This is the drawing surface of a desktop pen plotter. Take y = 0 at the front ends of the side beams and x = 0 midway between them. It rests on two cross beams, at y 0 to 20 and 318 to 338 mm, between side beams whose faces are at x ±110. A controller plate stands behind it at y = 338. Four fixed posts hold it down at x ±85, y 10 and 328: each is 12 mm in diameter up to 3.9 mm above the cross beams, then has a 16 mm flange up to 4.9 mm. Nothing may stand above the surface. An A4 sheet lies on it from y = -4 to 293, and a hand may press with 20 N. Rooms reach 40 °C and can be damp. We need 400 a year.

Acrylic sheet is smooth and needs no finish, but it grows, and it cracks under screw heads. So the posts only keep it down. Counterbores 17.5 mm wide leave a 3.8 mm floor, 0.1 mm free under each flange.

The front holes, 12.3 mm, locate the bed. The rear ones are slots open to the back edge. Over the 318 mm between posts it grows 318 x 0.00007 x 20 = 0.45 mm by 40 °C, and damp adds perhaps 0.2 mm. The rear flanges have 0.75 mm of room in their counterbores, and the back edge stops at y = 336, 2 mm short of the plate.

At 5 mm thick it sinks 1.6 mm under 20 N in the middle; 3 mm would sink 7.5 mm. The width of 218 mm leaves 1 mm a side. The outline is laser cut and the counterbores are routed.

The model, in FreeCAD:

```python
"""Bed. Located by the front bushes; the rear ones stand in open slots, so that it can grow."""

import FreeCAD as App
import Part
from FreeCAD import Vector

CELL = 20
SIDES = (-1, 1)
SIDE_L = 338
CROSS_Y = (CELL / 2, SIDE_L - CELL / 2)
BED_W, BED_FRONT, BED_T, BED_R = 218, -19, 5, 3
BED_REAR = SIDE_L - 2  # the acrylic has room to grow in front of the controller plate
BED_SCREWS = [(s * 85, y) for y in CROSS_Y for s in SIDES]
BED_BUSH_D = 12
BED_BUSH_L = 3.9
BED_FLANGE_D = 16
BED_HOLE, BED_BORE_D, BED_FLOOR = BED_BUSH_D + 0.3, BED_FLANGE_D + 1.5, BED_BUSH_L - 0.1


def open_slot(x):
    """Slot with a round front end, running out through the rear edge."""
    r = BED_HOLE / 2
    y = SIDE_L - (CELL + 2) / 2
    left, right = Vector(x - r, y, 0), Vector(x + r, y, 0)
    rear_left, rear_right = Vector(x - r, SIDE_L, 0), Vector(x + r, SIDE_L, 0)
    wire = Part.Wire([
        Part.Arc(left, Vector(x, y - r, 0), right).toShape(),
        Part.LineSegment(right, rear_right).toShape(),
        Part.LineSegment(rear_right, rear_left).toShape(),
        Part.LineSegment(rear_left, left).toShape(),
    ])
    return Part.Face(wire).extrude(Vector(0, 0, BED_T))


plate = Part.makeBox(BED_W, BED_REAR - BED_FRONT, BED_T, Vector(-BED_W / 2, BED_FRONT, 0))
corners = [e for e in plate.Edges if abs(e.tangentAt(e.FirstParameter).z) > 0.9]
plate = plate.makeFillet(BED_R, corners)

for x, _ in BED_SCREWS[2:]:
    plate = plate.cut(open_slot(x))
for x, y in BED_SCREWS[:2]:
    plate = plate.cut(Part.makeCylinder(BED_HOLE / 2, BED_T, Vector(x, y, 0)))
for x, y in BED_SCREWS:
    plate = plate.cut(Part.makeCylinder(BED_BORE_D / 2, BED_T, Vector(x, y, BED_FLOOR)))

result = plate.removeSplitter()
Part.show(result)
```
